An iron rotor, 115.88 mm across and 129.86 mm long, turns with three sliding vanes in this housing of a vacuum pump, built 400 times a year. From the rotor's axis at mid length (x towards the oil tank, y up), the bore's centre lies at (-11.6, -3.1), leaving 0.06 mm at the rotor's nearest line; end plates at z ±65 take three M8 screws (75, 195, 315°) and two 6 mm dowels (135, 255°) on 85 mm radius about it, the inlet flange at y 127 has four M6 screws, 66 mm square about x 3, above a pin-guided check valve, and the tank's M8 studs (y ±64, z ±52) meet the side at x 89, round two two-fingered reed valves. A foot screws in at (-46, -105, -42), and a fan blows along z inside a hood at x -133, at a 60 K rise.

The bore's centre lies 12 mm from the rotor's axis, so the bore is 115.88 + 2 x (12 + 0.06) = 140 mm. The length of 130 mm leaves 0.14 mm of end play. An aluminium housing would outgrow the iron rotor by 12 x 10⁻⁶ x 130 x 60 = 0.09 mm, so I use grey iron. Sand casting forms barrel, inlet tower, tank flange, foot and fins in one piece. The end faces are ground, and the bore is ground and honed.

The fins run along z, with the air, and taper 1 degree from mid length so that the pattern draws. Seven on the hood's side stand 33 mm off the barrel.

The reeds' seat is sunk 19 mm below the tank face. Their four 14 mm ports are then about 12 mm long instead of 31, and trap less compressed gas. Four 20 mm inlet ports leave metal between them for the check valve's pin.

The part in FreeCAD (millimetres):

```python
"""Cylinder."""

import FreeCAD as App
import Part
from FreeCAD import Vector
from math import acos, atan2, cos, degrees, radians, sin, sqrt, tan

AXIS_Z = 135
FOOT_H = 30
STOCK = 2.5
DRAFT = 1
BORE = 140
STAGE_L = 130
ECCENTRIC = 12
SEAL_LINE = 15
PIN_SEAT = 5.99
BARREL_R, FIN_T, FINS = 82, 7, {115: range(135, 226, 15), 95: (270, 285, 300)}  # reach: angles
LUG_CIRCLE = 85
LUG_R = 10
BOLT_ANGLES = (75, 195, 315)
DOWEL_ANGLES = (135, 255)
FILLET = 3
GROOVE_W = 4
GROOVE_H = 2.3
STAGE_RING = 146
INLET_RING = 68
SIDE_FACE, SIDE_T, SIDE_H, NUT_SEAT_R, NUT_SEAT_FROM, NUT_SEAT_L = 89, 12, 156, 8, 54, 24
VALVE_FLOOR, VALVE_POCKET, POCKET_Y, PORT_Y, REED_Y = 70, (92, 56, 9), 2, -12, 17
FOOT_Y = -46
INLET_Y, TOWER_TOP, INLET_W, INLET_PITCH = 3, 127, 84, 66
CHAMBER_D = 62
CHAMBER_FLOOR = 84
GUIDE_D = 4
BRACKET_FLANGE = 124
FLANGE_T = 12
X, Y, Z = Vector(1, 0, 0), Vector(0, 1, 0), Vector(0, 0, 1)
BOTH = (-1, 1)


def polar(radius, angle, about=Vector(0, 0, 0)):
    return about + Vector(radius * cos(radians(angle)), radius * sin(radians(angle)), 0)


def square(pitch):
    return [(i * pitch / 2, j * pitch / 2) for i in BOTH for j in BOTH]


BORE_AT = polar(-ECCENTRIC, SEAL_LINE)
BOLTS_AT = [polar(LUG_CIRCLE, a, BORE_AT) for a in BOLT_ANGLES]
DOWELS_AT = [polar(LUG_CIRCLE, a, BORE_AT) for a in DOWEL_ANGLES]
STUDS_AT = [(i * 52, j * 64) for i in BOTH for j in BOTH]
REEDS_AT, FINGERS_AT = (-20, 20), (-10, 10)
PORTS_AT = [r + f for r in REEDS_AT for f in FINGERS_AT]


def drill(at, out, d, depth, thread=0, tapped=0):
    """Cutters for holes that go in against out."""
    cutters = []
    for p in at:
        cutters.append(Part.makeCylinder(d / 2, depth, p, -out))
        if thread:
            cutters.append(Part.makeCylinder(thread / 2, tapped, p, -out))
    return cutters


def ring(bore, d, h, at, out=Z):
    return Part.makeCylinder(d / 2, h, at, out).cut(Part.makeCylinder(bore / 2, h, at, out))


# An outline is a list of rounds (centre, radius), counterclockwise, that touch or are
# joined by straight tangents. Hollow rounds have a negative radius.


def normal(a, b):
    """Outward normal of the outline where it goes from round a to round b."""
    run = b[0] - a[0]
    step = a[1] - b[1]
    gap = run.Length ** 2 - step ** 2
    straight = sqrt(gap) if gap > 1e-6 else 0  # 0 where the rounds touch
    return (run * step + run.cross(Z) * straight) * (1 / run.Length ** 2)


def drafted(rounds, height):
    """Solid on an outline at z = 0, its walls leaning in by DRAFT."""
    inset = height * tan(radians(DRAFT))

    def rise(centre, radius, out):
        return centre + out * radius, centre + out * (radius - inset) + Z * height

    walls = []
    for i, (centre, radius) in enumerate(rounds):
        after = rounds[(i + 1) % len(rounds)]
        arrive = normal(rounds[i - 1], rounds[i])
        leave = normal(rounds[i], after)
        turn = degrees(atan2(leave.y, leave.x) - atan2(arrive.y, arrive.x))
        axis = Z
        if radius < 0:
            turn, axis = -turn, Vector(0, 0, -1)
        line = Part.LineSegment(*rise(centre, radius, arrive)).toShape()
        walls.append(line.revolve(centre, axis, turn % 360))
        a, b = rise(centre, radius, leave)
        d, c = rise(after[0], after[1], leave)
        if (d - a).Length > 1e-3:
            walls.append(Part.Face(Part.makePolygon([a, d, c, b, a])))
    ends = []
    for z in (0, height):
        edges = [e for w in walls for e in w.Edges if abs(e.CenterOfMass.z - z) < 1e-6]
        ends.append(Part.Face(Part.Wire(Part.sortEdges(edges)[0])))
    return Part.Solid(Part.Shell(walls + ends))


def beside(radius, offset):
    """Distance along a straight side from a round's centre to the fillet between them."""
    return sqrt((radius + FILLET) ** 2 - offset ** 2)


def lug(angle):
    to_barrel, to_lug = BARREL_R + FILLET, LUG_R + FILLET
    swing = degrees(acos((to_barrel ** 2 + LUG_CIRCLE ** 2 - to_lug ** 2) / (2 * to_barrel * LUG_CIRCLE)))
    return [
        (polar(to_barrel, angle - swing, BORE_AT), -FILLET),
        (polar(LUG_CIRCLE, angle, BORE_AT), LUG_R),
        (polar(to_barrel, angle + swing, BORE_AT), -FILLET),
    ]


def fin(angle, reach):
    on_lug = angle in BOLT_ANGLES + DOWEL_ANGLES
    side = FIN_T / 2 + FILLET
    root = LUG_CIRCLE + beside(LUG_R, side) if on_lug else beside(BARREL_R, side)
    half = [(root, side, -FILLET), (reach - FILLET, FIN_T / 2 - FILLET, FILLET)]
    low, high = [
        [(polar(along, angle, polar(s * across, angle + 90, BORE_AT)), r) for along, across, r in half]
        for s in BOTH
    ]
    rounds = low + high[::-1]
    if on_lug:
        start, boss, end = lug(angle)
        rounds = [start, boss] + rounds + [boss, end]
    return rounds


def foot():
    left, right = FOOT_Y - 15, FOOT_Y + 15
    bottom = FOOT_H - AXIS_Z - STOCK - 1
    dowel = DOWELS_AT[1]
    x1, x2 = left - FILLET, right + FILLET
    return [
        (Vector(x1, BORE_AT.y - beside(BARREL_R, x1 - BORE_AT.x), 0), -FILLET),
        (Vector(left + FILLET, bottom + FILLET, 0), FILLET),
        (Vector(right - FILLET, bottom + FILLET, 0), FILLET),
        (Vector(x2, dowel.y - beside(LUG_R, x2 - dowel.x), 0), -FILLET),
    ] + lug(DOWEL_ANGLES[1])[1:]


def side_flange(s):
    """Half of the tank flange and the exhaust neck, from the outside in."""
    outer, inner = SIDE_FACE + STOCK + 1, SIDE_FACE - SIDE_T - STOCK
    y = s * (SIDE_H / 2 - FILLET)
    neck = s * (40 + FILLET)
    return [
        (Vector(outer - FILLET, y, 0), FILLET),
        (Vector(inner + FILLET, y, 0), FILLET),
        (Vector(inner - FILLET, neck, 0), -FILLET),
        (Vector(BORE_AT.x + beside(BARREL_R, neck - BORE_AT.y), neck, 0), -FILLET),
    ]


def cylinder_casting():
    barrel = (BORE_AT, BARREL_R)
    section = side_flange(1) + [barrel]
    bosses = [lug(BOLT_ANGLES[0])]
    bosses += [fin(a, 115) for a in FINS[115]]
    bosses += [foot()]
    bosses += [fin(a, 95) for a in FINS[95]]
    bosses += [lug(BOLT_ANGLES[2])]
    for boss in bosses:
        section += boss + [barrel]
    section += side_flange(-1)[::-1]
    half = drafted(section, STAGE_L / 2 + STOCK)

    # inlet tower
    top = TOWER_TOP + STOCK + 1
    x = (INLET_W + 1) / 2 - FILLET
    corners = [(-x, top - 85 + FILLET), (x, top - 85 + FILLET), (x, top - FILLET), (-x, top - FILLET)]
    tower = drafted([(Vector(INLET_Y + u, v, 0), FILLET) for u, v in corners], INLET_W / 2)

    half = half.fuse(tower)
    return half.fuse(half.mirror(Vector(0, 0, 0), Z)).removeSplitter()


def nut_seat(s, z):
    """Slot for the nuts behind the tank flange, open at its far end."""
    x = SIDE_FACE - SIDE_T - NUT_SEAT_R
    near, far = s * NUT_SEAT_FROM, s * (NUT_SEAT_FROM + 40)
    a, b = Vector(x - NUT_SEAT_R, near, z), Vector(x + NUT_SEAT_R, near, z)
    c, d = Vector(x + NUT_SEAT_R, far, z), Vector(x - NUT_SEAT_R, far, z)
    arc = Part.Arc(a, Vector(x, near - s * NUT_SEAT_R, z), b).toShape()
    profile = Part.Wire([arc] + Part.makePolygon([b, c, d, a]).Edges)
    return Part.Face(profile).extrude(Z * NUT_SEAT_L)


# machined faces
envelope = Part.makeBox(
    300, AXIS_Z - FOOT_H + TOWER_TOP, STAGE_L, Vector(SIDE_FACE - 300, FOOT_H - AXIS_Z, -STAGE_L / 2)
)
cylinder = cylinder_casting().common(envelope)

# bore and its seal grooves
cuts = [Part.makeCylinder(BORE / 2, STAGE_L, BORE_AT - Z * (STAGE_L / 2))]
for z in (-STAGE_L / 2, STAGE_L / 2 - GROOVE_H):
    cuts.append(ring(STAGE_RING, STAGE_RING + 2 * GROOVE_W, GROOVE_H, BORE_AT + Z * z))

# inlet chamber and its seal groove
inlet = Vector(INLET_Y, TOWER_TOP, 0)
cuts.append(Part.makeCylinder(CHAMBER_D / 2, TOWER_TOP - CHAMBER_FLOOR, inlet, -Y))
cuts.append(ring(INLET_RING, INLET_RING + 2 * GROOVE_W, GROOVE_H, inlet, -Y))

# valve pocket
length, width, corner = VALVE_POCKET
pocket = Part.makeBox(
    SIDE_FACE - VALVE_FLOOR, width, length, Vector(VALVE_FLOOR, POCKET_Y - width / 2, -length / 2)
)
cuts.append(pocket.makeFillet(corner, [e for e in pocket.Edges if e.BoundBox.XLength > 1]))

for z in (-STAGE_L / 2, STAGE_L / 2 - NUT_SEAT_L):
    for s in BOTH:
        cuts.append(nut_seat(s, z))

for cutter in cuts:
    cylinder = cylinder.cut(cutter)

holes = []
for s in BOTH:
    end = Z * (s * STAGE_L / 2)
    holes += drill([p + end for p in BOLTS_AT], Z * s, 6.8, 22, 8, 17)  # end taps
    holes += drill([p + end for p in DOWELS_AT], Z * s, 5.8, 12, PIN_SEAT, 12)  # end dowels, reamed
# tower taps
holes += drill([Vector(INLET_Y + u, TOWER_TOP, v) for u, v in square(INLET_PITCH)], Y, 5, 18, 6, 14)
# inlet ports
holes += drill([Vector(INLET_Y + u, CHAMBER_FLOOR, v) for u, v in square(28)], Y, 20, 32)
# guide hole, reamed
holes += drill([Vector(INLET_Y, CHAMBER_FLOOR, 0)], Y, 3.8, 12, GUIDE_D - 0.01, 10)
# exhaust ports
holes += drill([Vector(VALVE_FLOOR, PORT_Y, z) for z in PORTS_AT], X, 14, 16)
# reed taps
holes += drill([Vector(VALVE_FLOOR, REED_Y, z) for z in PORTS_AT], X, 4.2, 11.5, 5, 9)
# stud holes
holes += drill([Vector(SIDE_FACE, v, u) for u, v in STUDS_AT], X, 9, SIDE_T + 1)
# stage foot
holes += drill([Vector(FOOT_Y, FOOT_H - AXIS_Z, -42)], -Y, 6.8, 29, 8, 25)
# the motor bracket's earth tap: here it lies inside the open bore and cuts nothing
holes += drill([Vector(0, 1 - BRACKET_FLANGE / 2, FLANGE_T / 2)], -Y, 4.2, 13, 5, 10)

for hole in holes:
    cylinder = cylinder.cut(hole)

result = cylinder.removeSplitter()
Part.show(result)
```
